Users take off a lamp's shade to change the bulb. This part holds the shade down and is undone by hand, without tools.

- It screws on a 1/4-27 steel stud that stands 7.5 mm above a flat steel washer. The washer's top is the datum.
- It must clamp the washer, which has a 7 mm hole. Three wires start on the washer 9 mm from the axis and must not be touched.
- The shade's upper rim is 7.3 mm above the datum and 236 mm across. Warm air from a 150 W bulb rises through it.
- Height available: 40 mm above the datum.
- It is the lamp's topmost feature, in plain view, and should match satin-nickel metalwork.
- Quantity: 30,000 a year.

Fingers should find it above the shade's rim, not down between the wires. A total height of 31.8 mm leaves 24.5 mm standing above the rim and stays well inside the 40 mm allowed.

I turn it from brass C360, which cuts cleanly, taps well and takes brushed nickel plating. The grip is a plain 11 mm cylinder with a ball end, comfortable to roll between two fingers and quick to turn.

Its foot is wider, 14 mm across and 3 mm thick. That covers the washer's 7 mm hole with a good ring of contact, yet leaves 2 mm to the start of the wires. Its edges are chamfered by 0.3 mm.

The 1/4-27 thread is 10 mm deep, so the foot clamps the washer before the 7.5 mm stud can bottom. The hole is drilled to 13 mm to leave room below the thread for the tap. About 2.3 mm of brass surrounds the thread.

CAD program (CadQuery, mm):

```python
"""Finial."""

import math
import cadquery as cq

SHADE_D, LAMP_H = 317.5, 362
PLATE_H = 178
PORT_Z = 9.5
EDGE = 0.3
RISE = 2 * PORT_Z
WIRE_D = 3
FINIAL_THREAD = 6.35
FINIAL_D, FINIAL_BASE, FINIAL_BASE_T, FINIAL_CORE, FINIAL_TAP, FINIAL_DRILL = 11, 14, 3, 5.4, 10, 13
SHADE_TOP_D = 236
SHADE_H = 184
SHADE_Z = 36
TAPE_T = 1
SHELL_T = 0.5
SPIDER_T = 1.5
BEAD_R = (WIRE_D + SHELL_T) / 2 + TAPE_T
TAPER, BEAD_RISE = (SHADE_D - SHADE_TOP_D) / 2, SHADE_H - 2 * BEAD_R
SLANT = math.hypot(TAPER, BEAD_RISE)
TOP_RING_Z = BEAD_R + BEAD_RISE - SHELL_T / 2 * TAPER / SLANT
SPOKE_Z = TOP_RING_Z - WIRE_D
SEAT_Z = SHADE_Z + SPOKE_Z - WIRE_D / 2 - SPIDER_T  # the underside of the washer
FINIAL_H = round(LAMP_H - PLATE_H / 2 - RISE - PORT_Z - SEAT_Z - SPIDER_T, 1)


def drilled(d, depth):
    """A blind hole along +z, with the drill's point."""
    return (
        cq.Workplane("XZ")
        .polyline([(0, 0), (d / 2, 0), (d / 2, depth), (0, depth + d / 2 / math.tan(math.radians(59)))])
        .close()
        .revolve(360, (0, 0), (0, 1))
    )


base = cq.Workplane("XY").circle(FINIAL_BASE / 2).extrude(FINIAL_BASE_T).edges("%CIRCLE").chamfer(EDGE)

# round-ended stem
r = FINIAL_D / 2
stem = (
    cq.Workplane("XZ")
    .lineTo(r, 0)
    .lineTo(r, FINIAL_H - r)
    .threePointArc((r * math.sqrt(0.5), FINIAL_H - r + r * math.sqrt(0.5)), (0, FINIAL_H))
    .close()
    .revolve(360, (0, 0), (0, 1))
)

finial = (
    base.union(stem)
    .cut(cq.Workplane("XY").circle(FINIAL_THREAD / 2).extrude(FINIAL_TAP))
    .cut(drilled(FINIAL_CORE, FINIAL_DRILL))
)

result = finial
```
